The bit of a robot's screwdriver can retreat 6 mm into its spindle against a spring. Inside the spindle, this small part follows the bit, carries the magnet that holds it, and limits the movement at both ends.

- Spindle bore: 6.2 mm.
- Magnet: 6 mm in diameter, 3 mm thick, glued to the lower end.
- Spring: 5.8 mm outside, pressing on the upper end with 11 N at rest and 31 N after 6 mm.
- A hardened pin, 2 mm thick, crosses the spindle. At rest its axis lies 9 mm above the magnet's upper face.
- Thrust beyond the spring's force goes through this part into the pin.
- The magnet's pull should go down into the bit and screw.
- It turns with the spindle at 300 rpm.

A slot over the cross pin gives both end stops without another piece. It is 8 mm long: 6 mm of travel plus the 2 mm pin. At 2.5 mm wide it leaves 0.25 mm each side of the pin, so the plunger never binds on it.

At rest the spring holds the slot's upper end against the pin. When the bit is pushed fully in, the lower end meets the pin and takes the remaining thrust.

The body is 12 mm long, which leaves 2 mm of metal beyond each end of the slot. Its diameter of 6 mm matches the magnet and runs with 0.1 mm of play a side in the bore. The flat ends seat the magnet below and the spring above.

A steel plunger wouldn't weaken the magnet's pull on the bit, but it would carry the field up to the hardened pin and drag on it, so it is brass, turned from bar and then slotted.

CAD program (build123d, mm):

```python
"""Bit plunger. It carries the magnet and follows the bit, which slides in the spindle's hexagon; a cross pin in its slot ends the float both ways.

z points up along the spindle's axis; at rest the magnet's upper face, on which the plunger sits, lies at z = -231."""

from build123d import *

EDGE = 0.3  # lead-in on every turned edge
SPINDLE_END = -246
BIT_SOCKET = 12
MAGNET = (6, 3)
BIT_FLOAT, PLUNGER, PLUNGER_PIN, PLUNGER_SLOT = 6, 12, (2, 8), 2.5


def broken(points, edge=EDGE):
    """An anticlockwise (r, z) outline with a lead-in on each square outside corner; a third number gives that corner's own."""
    out = []
    for before, corner, after in zip(points[-1:] + points, points, points[1:] + points[:1]):
        here = Vector(corner[:2])
        back, on = Vector(before[:2]) - here, Vector(after[:2]) - here
        size = min(corner[2] if len(corner) > 2 else edge, 0.4 * back.length, 0.4 * on.length)
        if corner[0] > 0 and size > 0.05 and on.normalized().cross(back.normalized()).Z > 0.99:
            out += [here + back.normalized() * size, here + on.normalized() * size]
        else:
            out.append(here)
    return [(round(p.X, 4), round(p.Y, 4)) for p in out]


def half_section(outline):
    return Face(Wire.make_polygon([(r, 0, z) for r, z in outline]))


def ring_outline(inner, outer, low, high, edge=EDGE):
    return broken([(inner, low), (outer, low), (outer, high), (inner, high)], edge)


BIT_TOP = SPINDLE_END + BIT_SOCKET
PLUNGER_Z = BIT_TOP + MAGNET[1]
PLUNGER_TOP = PLUNGER_Z + PLUNGER


def plunger_outline():
    return ring_outline(0, MAGNET[0] / 2, PLUNGER_Z, PLUNGER_TOP)


with BuildPart() as plunger:
    revolve(half_section(plunger_outline()), Axis.Z)
    with BuildSketch(Plane.YZ), Locations((0, PLUNGER_Z + PLUNGER / 2)):
        SlotOverall(BIT_FLOAT + PLUNGER_PIN[0], PLUNGER_SLOT, rotation=90)
    extrude(amount=MAGNET[0], both=True, mode=Mode.SUBTRACT)

result = plunger.part
```
